A wall-hung telephone generator has a wooden front panel with upright grain. This part closes the panel's top end, helps to keep it flat and carries the electrical terminals.

Sizes are from the middle of the joint with the panel:
- The panel is 160 mm wide and 13 mm thick. Its end has a groove 5 mm wide and 8.5 mm deep, centred in the thickness.
- The back board behind ends 34 mm above the joint, with 4 mm corner radii; the edges are to be flush.
- Four terminal posts with 7.08 mm knurled shanks press in at 15 and 45 mm to each side, 6.5 mm up. They mustn't turn when their screws are tightened.
- Two 6 mm brass eyelets for the wall screws press in 72 mm to each side, 26 mm up.
- The box weighs 3.2 kg and hangs in a dry hut beside mahogany telephones. 1,000 a year.

To hold the panel flat, this piece has its grain running along the 160 mm, at right angles to the panel's. But the panel swells and shrinks across its width, by about 1 mm for a 3% change in moisture (160 x 0.002 x 3), and this piece hardly does. So only the middle 50 mm of the tongue is glued, and the rest stays dry and free to slide; glue along the whole joint could split the panel. The same 3% puts each side of the panel about 0.5 mm out of flush with this piece's ends, so the wood must be dried to the hut's moisture before it is sawn to width, to keep that step small. It is mahogany to match the telephones: sawn, drilled, glued and varnished.

A tongue 5 mm thick and 8.5 mm long fills the panel's groove and leaves 4 mm of wood on each side. The front edges are rounded 1 mm, except at the joint, where a rounded edge would leave a furrow.

The terminal holes are 7 mm, so the 7.08 mm knurls bite and resist turning. Only 3 mm of wood lies between those holes and the joint line, but the tongue, in one piece with it, stiffens it there and the panel's end backs it. The eyelet holes are 5.8 mm for a press fit and keep 5.1 mm of wood to the outer edges. The top corners have the back board's 4 mm radius.

The part in CadQuery (millimetres):

```python
"""Top cleat."""

import cadquery as cq

BOARD_W, BOARD_H, BOARD_R, EASE = 160, 200, 4, 1
PANEL_T = 13
TOP_CLEAT, BOTTOM_CLEAT, TONGUE_T, TONGUE_L = 34, 26, 5, 8.5
PANEL_H = BOARD_H - TOP_CLEAT - BOTTOM_CLEAT
EYELET_HOLE = 5.8
EYELET_INSET = 8
TERMINAL_PITCH, TERMINAL_Z = 30, 172.5
TERMINALS = [(k - 1.5) * TERMINAL_PITCH for k in range(4)]
SHANK_D = 7


def cleat(height):
    tongue = cq.Workplane("XY").box(BOARD_W, TONGUE_L, TONGUE_T).translate((0, -TONGUE_L / 2, -PANEL_T / 2))
    eyelet_x = BOARD_W / 2 - EYELET_INSET
    return (
        cq.Workplane("XY", origin=(0, 0, -PANEL_T))
        .box(BOARD_W, height, PANEL_T, centered=(True, False, False))
        .edges("|Z and >Y")
        .fillet(BOARD_R)
        .faces(">Z")
        .edges("not <Y")
        .fillet(EASE)
        .union(tongue)
        .copyWorkplane(cq.Workplane("XY"))
        .pushPoints([(x, height - EYELET_INSET) for x in (-eyelet_x, eyelet_x)])
        .hole(EYELET_HOLE)
    )


result = (
    cleat(TOP_CLEAT)
    .copyWorkplane(cq.Workplane("XY"))
    .pushPoints([(y, TERMINAL_Z - BOTTOM_CLEAT - PANEL_H) for y in TERMINALS])
    .hole(SHANK_D)
)
```
